Behind a servo motor, a round sensor board 47 mm across has to stand 10 mm off the housing's rear face, centred on the rotor, with the code disc under it kept from dust and loose wires. The face has a 15 mm hole on the axis and three M2.5 threads on a 40 mm circle at 60°, 180° and 300°, whose screws also hold the board, through 2.7 mm holes in it. Measured from the face, a 10 mm hub turns up to 5 mm, a 16 mm flange up to 6.5 mm and the 30 mm glass disc up to 7.5 mm; the outer cover leaves 52 mm across, and 5,000 are needed a year.

The part must space and shield, and carries almost no load. One moulding in glass-filled PBT does both and keeps its height when warm.

It is a cup, 47 mm across like the board and 10 mm high, with walls and floor of about 1.5 mm. A ring 14.8 mm across and 1.5 mm deep drops into the 15 mm hole and holds the cup within 0.1 mm of the axis. Its 12.4 mm opening clears the turning hub by 1.2 mm a side. The ring centres the cup alone: the board lies on the flat rim, and the screws centre it, with 0.1 mm of play a side in its 2.7 mm holes on top of any error in the threads' places.

Three 5.6 mm bosses rise to the rim, so the screws clamp board, boss and housing in one stack and don't bend the floor. They stay about 2 mm outside the glass disc. Walls and bosses have 1° of draft, and tapered pins form the screw holes, so the cup leaves a plain two-part mould.

CAD program (FreeCAD, mm):

```python
"""Encoder frame. A cup that is centred in the brake housing, shields the disc and carries the board."""

import FreeCAD as App
import Part
from FreeCAD import Vector
from math import cos, radians, sin, tan

CLEARANCE = {2.5: 2.9, 3: 3.5, 4: 4.5, 6: 6.6}
REAR_HOLE_D = 15
ENCODER_FRAME = 10
ENCODER_D = 47
ENCODER_CIRCLE = 40
ENCODER_SCREW = 2.5
ENCODER_SCREW_ANGLES = (60, 180, 300)
ENCODER_WALL = 1.5
ENCODER_BOSS_D = 5.6
ENCODER_PILOT = 1.5


def polar(radius, angle):
    return radius * cos(radians(angle)), radius * sin(radians(angle))


ENCODER_SCREW_POINTS = [polar(ENCODER_CIRCLE / 2, angle) for angle in ENCODER_SCREW_ANGLES]


def lean(height, angle):
    return height * tan(radians(angle))


def half_section(corners):
    """The face that is revolved about Z, from corners (diameter, z)."""
    points = [Vector(d / 2, 0, z) for d, z in corners]
    return Part.Face(Part.makePolygon(points + points[:1]))


def moulded_hole(size, point, height):
    """A screw's hole from z = 0 up, left by a tapered pin of the upper half."""
    radius, taper = CLEARANCE[size] / 2, lean(height / 2, 0.6)
    return Part.makeCone(radius - taper, radius + taper, height, Vector(*point, 0))


draw, pilot = 2 * lean(ENCODER_FRAME, 1), REAR_HOLE_D - 0.2
frame = half_section([
    (pilot - 2.4, -ENCODER_PILOT),
    (pilot, -ENCODER_PILOT),
    (pilot, 0),
    (ENCODER_D, 0),
    (ENCODER_D - draw, ENCODER_FRAME),
    (ENCODER_D - 2 * ENCODER_WALL, ENCODER_FRAME),
    (ENCODER_D - 2 * ENCODER_WALL - draw, ENCODER_WALL),
    (pilot - 2.2, ENCODER_WALL),
]).revolve(Vector(0, 0, 0), Vector(0, 0, 1), 360)

# The inside corner between floor and wall
corner = [e for e in frame.Edges
          if isinstance(e.Curve, Part.Circle)
          and abs(e.Curve.Center.z - ENCODER_WALL) < 1e-4
          and e.Curve.Radius > pilot]
frame = frame.makeFillet(0.8, corner)

# The bosses start inside the floor and have their nominal diameter at the top
boss_height = ENCODER_FRAME - 1
bosses = [Part.makeCone(ENCODER_BOSS_D / 2 + lean(boss_height, 1), ENCODER_BOSS_D / 2, boss_height, Vector(*point, 1))
          for point in ENCODER_SCREW_POINTS]
frame = frame.multiFuse(bosses).removeSplitter()

for point in ENCODER_SCREW_POINTS:
    frame = frame.cut(moulded_hole(ENCODER_SCREW, point, ENCODER_FRAME))

result = frame.removeSplitter()
Part.show(result)
```
